Stacks of foamed concrete travel on a wheeled steel plate. Two of these bars, one along each side, join its wheels to its deck. Measure from the midpoint of the line through the bar's two wheel axes.

- Wheels: axes at ±420 mm. Each has a 24 mm stud, plain to h7 for 17 mm, then M24x1.5, 45 mm long in all. The tread's middle is 34 mm outside the bar.
- Deck underside: +98.5 mm. Cross channels 80 mm high hang from it, with faces at ±597 mm.
- A 45 mm square brake housing is welded to the outer face at axis height, 62 to 177 mm from one wheel's axis towards the middle. Seen from outside, it is always the right-hand wheel.
- Rails and check rails pass 50 mm below the axes.
- Load: 2200 kg on four wheels. On uneven rails two may carry it, 10.8 kN each.
- 240 a year.

Each bar carries half the plate between two wheels, and must be deep only where something hangs on it. It is laser cut from 20 mm S235. A laser's hole in this thickness is too rough and tapered for the h7 studs, so both holes are cut at 22 mm and then bored to 24 H7. That thickness takes the stud's 17 mm plain length and leaves the thread starting inside the hole, so the nut can pull up.

Between the wheels the bar is 74 mm deep. A load of 10.8 kN spread along it gives 0.65 kN m at the middle, and 0.65 kN m / 18,250 mm³ = 36 MPa. The wheels stand outside the bar and twist it as well: 10.8 kN on a tread 44 mm from the middle of the bar's thickness gives 0.475 kN m. If the bar took all of that on one side of the wheel, the shear would be 0.475 kN m / 8,200 mm³ = 58 MPa. Together they come to √(36² + 3 × 58²) = 107 MPa, under half of the 225 MPa at which 20 mm S235 yields.

At each wheel it drops to 28 mm below the axis, which leaves 16 mm of steel under the 24 mm hole and 22 mm above the check rail. The deep part runs inwards to 240 mm from the middle, so it backs the whole brake housing. Both ends are shaped alike, so the bar fits either way round. At the bar's ends the lower edge stops 6 mm above that of the cross channels.

The part in build123d (millimetres):

```python
"""Wheel bar."""

from build123d import *

Z = Vector(0, 0, 1)
SIDES = (-1, 1)
TRESTLE = (80, 43, 5)
TRESTLE_HIGH = 420
RAIL_HIGH = 63.5
RAIL_TOP = TRESTLE_HIGH + RAIL_HIGH
PLATE = (1480, 1280, 6)
PLATE_TOP = 650
LINER_T = 12
PLATE_UNDER = PLATE_TOP - LINER_T - PLATE[2]
PLATE_INSIDE = (PLATE[0] - 2 * TRESTLE[1], PLATE[1] - 2 * TRESTLE[1])
WHEEL_BAR_T = 20
WHEELBASE = 840
PLATE_WHEEL = 100
PLATE_STUD = 24
PLATE_AXLE = RAIL_TOP + PLATE_WHEEL / 2


def plate(outline, thickness, *holes, radius=0):
    """A flat piece on Z = 0. The outline is (wide, long) or a list of corners; holes are (diameter, places)."""
    with BuildPart() as piece:
        with BuildSketch() as flat:
            if isinstance(outline, list):
                Polygon(*outline, align=None)
            else:
                Rectangle(*outline)
            if radius:
                fillet(flat.vertices(), radius)
            for d, places in holes:
                with Locations(*places):
                    Circle(d / 2, mode=Mode.SUBTRACT)
        extrude(amount=thickness, dir=Z)
    return piece.part


top, axle = PLATE_UNDER - PLATE_AXLE, WHEELBASE / 2
low = top - TRESTLE[0] + 6
half = [(axle - 240, low), (axle - 180, -28), (axle + 30, -28), (axle + 90, low), (PLATE_INSIDE[1] / 2, low), (PLATE_INSIDE[1] / 2, top)]

result = plate(half + [(-x, y) for x, y in reversed(half)], WHEEL_BAR_T, (PLATE_STUD, [(s * axle, 0) for s in SIDES]))
```
